The upper body of a walking dummy, about 9 kg, turns ±30° on its spine by this hub. Datum: the spine's axis at the underside of the shoulder beam; depths are measured down from there.

- Spine: 39.9 mm journal, in two flanged bushes of 44 outside and 30 long, flange 52 × 2. Thrust faces lie at depths 43 and 118, on a cap and a collar 54 across.
- Shoulder beam: four M5 screws at X ±42, Y ±19; a 4 mm dowel at each X ±42.
- Two cords, at depths 96 and 104, come from X −76 and X +76, both at Y 0, and run tangent to a 31 mm radius in front of the spine. A fixed guard stands before the pulley, 36.6 mm from the axis, and reaches up to depth 90. Each pulls up to 1450 N and ends in an eye on a 6 mm pin.
- Rubber stops behind the spine: faces 13 mm either side of the middle, 31 to 47 from the axis, at depth 111 to 121.
- Valve block: face 40 mm behind the axis, M4 screws at X ±80, depths 40 and 60.
- A push of 100 N on the face acts 200 mm above the datum.
- No metal structure; ten a year.

Bearing, pulley, stop and two mountings share one axis, so I make them as one PA12 piece. Laser sintering gives the grooves and ears without tools, and the 44 mm bore for the bushes is then finished to H7 on a mill.

The barrel is 58 across and 70 long. That puts the bushes' middles 42 mm apart. A push on the face gives about 28 N m there, or about 720 N on the upper bush, which is only 0.6 MPa over 40 × 28 mm. A cord loads the lower bush more: 1450 N at depth 104, 44 mm below the upper bush's middle, puts about 1520 N on it, or 1.4 MPa, which is still little for a plastic bush.

The two cords need a groove each, since they wrap opposite ways; the rim stands at 36 mm radius. Each anchor pin goes in along a flute and stands on a small floor, with a hole for a drift.

Two lugs reach back to the rubber stops and meet them 3° beyond the working range. Ears 18 mm thick rise on each side to the beam, where dowels take the shear and screws the pull. A cross-bar behind carries the valve block.

The model, in build123d:

```python
"""Trunk hub. Z runs up from the hip axis, so the datum under the shoulder beam lies at Z = 510; the front is -Y."""

import math
from collections import namedtuple
from build123d import *

HIP_X = 116
SHOULDER_X = 203
RANGE = {"trunk": (-30, 30), "head": (-50, 50), "shoulder": (-40, 60), "elbow": (0, 100), "hip": (-20, 50), "knee": (0, 90), "ankle": (-10, 20), "toe": (0, 56)}
OVERRUN = 3  # from the end of a driven range to its rubber stop
LEFT, RIGHT = 1, -1
SENSE = {"trunk": -1, "head": -1, "shoulder": 1, "elbow": 1, "hip": 1, "knee": -1, "ankle": -1, "toe": 1}  # 1: flexion swings the link forward
INSERT_L, INSERT_OVER, INSERT_LEAD = {3: 6, 4: 8, 5: 10, 8: 8}, 1, 0.3  # length by thread; the hole's diameter over the thread's, and its start ahead of the insert
BLOCK_SCREW = (4, 35)
BEAM_SCREW = (5, 20)
DOWEL_HOLE = 4.1
BEAM_DOWEL_L = 16
LEAD_IN = 0.5
BUSH = {12: (14, 9, 20, 1), 16: (18, 12, 24, 1), 40: (44, 30, 52, 2)}  # bore: outside, length, flange, its thickness
PAD_T = 6
STOP_RIB = 14
TRUNK_LUG_TIP = 8
SEAT_PLAY = 0.1
CORD_D, EYE_ROOM = 2.5, 2
PULLEY = {"trunk": 31, "head": 13, "shoulder": 20, "elbow": 12, "hip": 35, "knee": 22}  # radius to the middle of the cord
RIM = {"trunk": 36, "head": 23, "shoulder": 24, "elbow": 18, "hip": 39, "knee": 26}
ANCHOR = {"trunk": (6, 12, 30), "head": (4, 16, 17), "shoulder": (6, 12, 16.5), "elbow": (4, 12, 13), "hip": (6, 12, 31), "knee": (6, 12, 18)}  # the pin's diameter, the pulley's width, and the radius that the pin lies at
THROUGH_ANCHOR, ANCHOR_FLOOR = {"knee": 70, "elbow": 58}, 1.2  # lengths; the floor's thickness
GROOVE, GROOVE_FLARE, LANE = 4, 0.5, {"trunk": 4, "head": 3}  # twin cords have a groove each, a lane either side of the middle
HIP_PULLEY_X, SHOULDER_PULLEY_X, KNEE_PULLEY_X, ELBOW_PULLEY_X = 47, 118, 28, 22
RACK_Z = 375
TRUNK_MUSCLE_X = 76
TRUNK_PULLEY_Z, NECK_PULLEY_Z = 410, 536
SPINE_D = 40
TRUNK_STOP_R, TRUNK_PAD, TRUNK_PAD_Z = 39, (16, 10), 394
TRUNK_HUB_Z, TRUNK_HUB_D = (394, 464), 58
BEAM_Z = 510
BEAM_T = 8
HUB_SCREWS = ((42, -19), (42, 19))
HUB_DOWEL_X = 42
MANIFOLD = (170, 56, 26)
MANIFOLD_SCREWS = [(x, y) for x in (-80, 80) for y in (-2, 18)]
UPPER_BLOCK = (40, 452)
HERE, CUT = Location(), Mode.SUBTRACT
UPRIGHT = Rot(0, -90, 0)  # stands a hinge on end: its pin is Z, and its "straight down" is +X
X = Vector(1, 0, 0)
Z = Vector(0, 0, 1)


def facing(spot, way, across=None):
    return Plane(spot, x_dir=across, z_dir=way).location


def rod(start, end, d, mode=Mode.ADD, at=HERE):
    """A round bar, or a plain hole, from point to point."""
    along = Vector(end) - Vector(start)
    add(at * Solid.make_cylinder(d / 2, along.length, Plane(start, z_dir=along)), mode=mode)


def block(xs, ys, zs, r=0, mode=Mode.ADD, at=HERE):
    """A box between limits, its upright edges rounded to r."""
    low, high = (Vector(*(pick(v) for v in (xs, ys, zs))) for pick in (min, max))
    box = Solid.make_box(*(high - low), Plane(low))
    add(at * (box.fillet(r, box.edges().filter_by(Axis.Z)) if r else box), mode=mode)


def both(size):
    return -size, size


def outline(points, curve=()):
    """A flat face: a smooth curve, if there is one, closed by straight lines through the points."""
    if not curve:
        return Face(Wire.make_polygon([Vector(*p) for p in points]))
    corners = [Vector(*p) for p in (curve[-1], *points, curve[0])]
    return Face(Wire([Edge.make_spline([Vector(*p) for p in curve]), *(Edge.make_line(a, b) for a, b in zip(corners, corners[1:]))]))


def prism(face, plane, start, end, mode=Mode.ADD, at=HERE):
    """A flat face drawn on a plane, and extruded between two distances from it."""
    plane = Plane(at * plane.offset(start).location)
    extrude(plane * face, end - start, dir=plane.z_dir, mode=mode)


def spun(face, start=(0, 0, 0), way=(0, 0, 1), mode=Mode.ADD, at=HERE):
    """A face of (radius, distance along the axis), revolved."""
    place = at * Plane(start, z_dir=way).location
    revolve(place * (Plane.XZ * face), Axis(place), mode=mode)


def bore(start, end, d, through=False, at=HERE):
    """A hole with a lead-in at its mouth, or at both."""
    along = Vector(end) - Vector(start)
    r, deep = d / 2, along.length
    floor = [(r, deep - LEAD_IN), (r + LEAD_IN, deep)] if through else [(r, deep)]
    spun(outline([(0, 0), (r + LEAD_IN, 0), (r, LEAD_IN), *floor, (0, deep)]), start, along, CUT, at)


def polar(radius, angle):
    """(y, z) about a hinge's pin, at an angle from straight down toward the front."""
    return -radius * math.sin(math.radians(angle)), -radius * math.cos(math.radians(angle))


def disc(xs, radius, mode=Mode.ADD, at=HERE):
    rod((xs[0], 0, 0), (xs[1], 0, 0), 2 * radius, mode, at)


Fixing = namedtuple("Fixing", "seat screw grip")
Insert = namedtuple("Insert", "mouth size reach")


def drill_point(d, angle=118):
    return d / 2 / math.tan(math.radians(angle / 2))


def inserts_for(fixings):
    return [Insert(seat * Pos(0, 0, -grip), size, length - grip) for seat, (size, length), grip in fixings]


def insert_holes(inserts):
    """Printed to size, and 1 deeper than insert and screw."""
    for mouth, size, reach in inserts:
        rod((0, 0, INSERT_LEAD), (0, 0, -max(INSERT_L[size], reach) - 1), size + INSERT_OVER, CUT, mouth)


def swing(joint, overrun=OVERRUN):
    """The angles between which a link swings, forward positive."""
    low, high = sorted(SENSE[joint] * v for v in RANGE[joint])
    return low - overrun, high + overrun


def stop_angle(joint):
    """Hip and shoulder hubs serve both sides, so their stops lean to the middle of the range."""
    return {"trunk": -90, "head": 90, "knee": 180, "elbow": 180}.get(joint, 180 + sum(swing(joint)) / 2)


def tangent_angle():
    """Where a trunk cord meets its pulley."""
    return math.degrees(math.acos(PULLEY["trunk"] / TRUNK_MUSCLE_X))


def cords(joint):
    """A joint's two cords: place along the pin, the angle at which each meets the pulley, the way it wraps, and the angle of its anchor pin."""
    return {
        "hip": [(HIP_PULLEY_X - HIP_X, 90, -1, 0), (HIP_PULLEY_X - HIP_X, -90, 1, 0)],
        "shoulder": [(SHOULDER_PULLEY_X - SHOULDER_X, 90, 1, 180), (SHOULDER_PULLEY_X - SHOULDER_X, -90, -1, -180)],
        "knee": [(-KNEE_PULLEY_X, 90, -1, 45), (KNEE_PULLEY_X, -90, 1, 45)],
        "elbow": [(-ELBOW_PULLEY_X, 90, -1, -50), (ELBOW_PULLEY_X, -90, 1, -50)],
        "trunk": [(-LANE["trunk"], tangent_angle(), 1, 123), (LANE["trunk"], 180 - tangent_angle(), -1, 57)],
        "head": [(-LANE["head"], -90, -1, -270), (LANE["head"], -90, 1, 90)],
    }[joint]


def anchors(joint):
    """The middle of each anchor pin; Z points to the face that it goes in from. At hip, shoulder and head, both cords share one pin."""
    spots = sorted({(0 if joint == "head" else x, anchor % 360) for x, *_, anchor in cords(joint)})
    return [facing((x, *polar(ANCHOR[joint][2], angle)), X * math.copysign(1, x)) for x, angle in spots]


def pulleys(joint, at=HERE):
    """Grooved drums. Round its anchor pin, the floor of each groove dips into a rounded pocket for the cord's eye."""
    (d, length, radius), rim, half = ANCHOR[joint], RIM[joint], GROOVE / 2
    for anchor in anchors(joint):
        disc([anchor.position.X + x for x in both(length / 2)], rim, at=at)
    for x, angle in sorted({(x, anchor % 360) for x, *_, anchor in cords(joint)}):
        with BuildSketch(mode=Mode.PRIVATE) as core:
            Circle(PULLEY[joint] - CORD_D / 2 - 0.1)
            with Locations(polar(radius, angle)):
                Circle(d / 2 + EYE_ROOM, mode=CUT)
            corners = [corner for corner in core.vertices() if abs(math.dist((corner.X, corner.Y), polar(radius, angle)) - d / 2 - EYE_ROOM) < 0.01 and corner.center().length > PULLEY[joint] - CORD_D / 2 - 0.2]
            if corners:
                fillet(corners, CORD_D)
        with BuildSketch(mode=Mode.PRIVATE) as groove:
            Circle(rim + 1)
            add(core.sketch, mode=CUT)
        prism(groove.sketch, Plane.YZ, x - half, x + half, CUT, at)
        spun(outline([(rim - 2, -half), (rim, -half - GROOVE_FLARE), (rim, half + GROOVE_FLARE), (rim - 2, half)]), (x, 0, 0), X, CUT, at)


def through_anchor(joint):
    """The middle of the one pin of a knee or an elbow."""
    return facing((0, *polar(ANCHOR[joint][2], cords(joint)[0][3])), X)


def anchor_holes(joint, at=HERE):
    d, width, _ = ANCHOR[joint]
    if joint in THROUGH_ANCHOR:
        face = cords(joint)[1][0] + width / 2
        bore((0, 0, face), (0, 0, -face), d + SEAT_PLAY, through=True, at=at * through_anchor(joint))  # reamed
        return
    for anchor in anchors(joint):
        rod((0, 0, -width / 2), (0, 0, -width / 2 - ANCHOR_FLOOR), d + 3, at=at * anchor)
        bore((0, 0, width / 2), (0, 0, -width / 2), d + SEAT_PLAY, at=at * anchor)  # reamed
        rod((0, 0, 0), (0, 0, -width / 2 - ANCHOR_FLOOR), d / 2, CUT, at * anchor)


def swivel_lugs(joint, xs, radii, root, face, tip, at):
    """For trunk and head: two lugs, each of which meets the rubber between two radii, just past its end of the range."""
    inner, outer = radii
    rim = [(u, -math.sqrt(outer**2 - u**2)) for u in (face, face + tip)]
    for end, side in zip(swing(joint), (-1, 1)):
        lug = outline([(side * u, v) for u, v in ((0, 0), (face, -inner), *rim, (root, 0), (root / 3, root / 2))])
        prism(lug, Plane.YZ, *xs, at=at * Rot(end - stop_angle(joint), 0, 0))


def block_place(y, z):
    """A valve block stands on edge, its outlets up and its board to the rear."""
    return Plane((0, y, z), x_dir=(-1, 0, 0), z_dir=(0, 1, 0)).location


def manifold_pads(at, deep):
    for side in (LEFT, RIGHT):
        block((side * 74, side * 86), (-8, 24), (-deep, 0), at=at)


def manifold_fixings(at):
    return [Fixing(at * Pos(x, y, MANIFOLD[2]), BLOCK_SCREW, MANIFOLD[2]) for x, y in MANIFOLD_SCREWS]


TRUNK_PIVOT, NECK_PIVOT = (Pos(0, 0, z) * UPRIGHT for z in (TRUNK_PULLEY_Z, NECK_PULLEY_Z))


def beam_fixings(spots):
    return [Fixing(Pos(x, y, BEAM_Z + BEAM_T), BEAM_SCREW, BEAM_T) for x, y in spots]


BEAM_DOWEL_DEEP = BEAM_DOWEL_L - BEAM_T + 1


def beam_dowel_holes(xs):
    for x in xs:
        spun(outline([(0, 0), (DOWEL_HOLE / 2, 0), (DOWEL_HOLE / 2, BEAM_DOWEL_DEEP), (0, BEAM_DOWEL_DEEP + drill_point(DOWEL_HOLE))]), (x, 0, BEAM_Z), -Z, CUT)


HUB_FIXINGS = beam_fixings((side * x, y) for side in (LEFT, RIGHT) for x, y in HUB_SCREWS)
TRUNK_HUB_FIXINGS = HUB_FIXINGS + manifold_fixings(block_place(*UPPER_BLOCK))

z0, z1 = TRUNK_HUB_Z
y, z = UPPER_BLOCK
pin, length, _ = ANCHOR["trunk"]
with BuildPart() as hub:
    rod((0, 0, z0), (0, 0, z1), TRUNK_HUB_D)
    pulleys("trunk", TRUNK_PIVOT)
    swivel_lugs("trunk", (-TRUNK_PAD[1] / 2, TRUNK_PULLEY_Z + 10 - TRUNK_PAD_Z), (TRUNK_HUB_D / 2, TRUNK_STOP_R + TRUNK_PAD[0] / 2), 26, STOP_RIB / 2 + PAD_T, TRUNK_LUG_TIP,
                Pos(0, 0, TRUNK_PAD_Z) * UPRIGHT)
    rod((0, 0, RACK_Z), (0, 0, z0), TRUNK_HUB_D - 1, CUT)
    block(both(85), (y - 14, y - 7), (z - 8, z + 10))
    manifold_pads(block_place(y, z), 16)
    for side in (LEFT, RIGHT):
        ear = [(20, z1 - 36), (50, z1 - 12), (50, BEAM_Z), (32, BEAM_Z), (32, z1 - 2), (20, z1 - 2)]
        prism(outline([(side * x, h) for x, h in ear]), Plane.XZ, *both(27))
        rod((side * 28, 0, z1 + 18), (side * 52, 0, z1 + 18), 26, CUT)
    anchor_holes("trunk", TRUNK_PIVOT)
    for anchor in anchors("trunk"):  # a flute to put each pin in by, and one for a drift
        rod((0, 0, length / 2), (0, 0, z1 - z0), pin + 1.4, CUT, TRUNK_PIVOT * anchor)
        rod((0, 0, 0), (0, 0, z0 - z1), pin / 2, CUT, TRUNK_PIVOT * anchor)
    insert_holes(inserts_for(TRUNK_HUB_FIXINGS))
    beam_dowel_holes(both(HUB_DOWEL_X))
    bore((0, 0, z0), (0, 0, z1), BUSH[SPINE_D][0], through=True)  # H7 for the bushes

result = hub.part
```
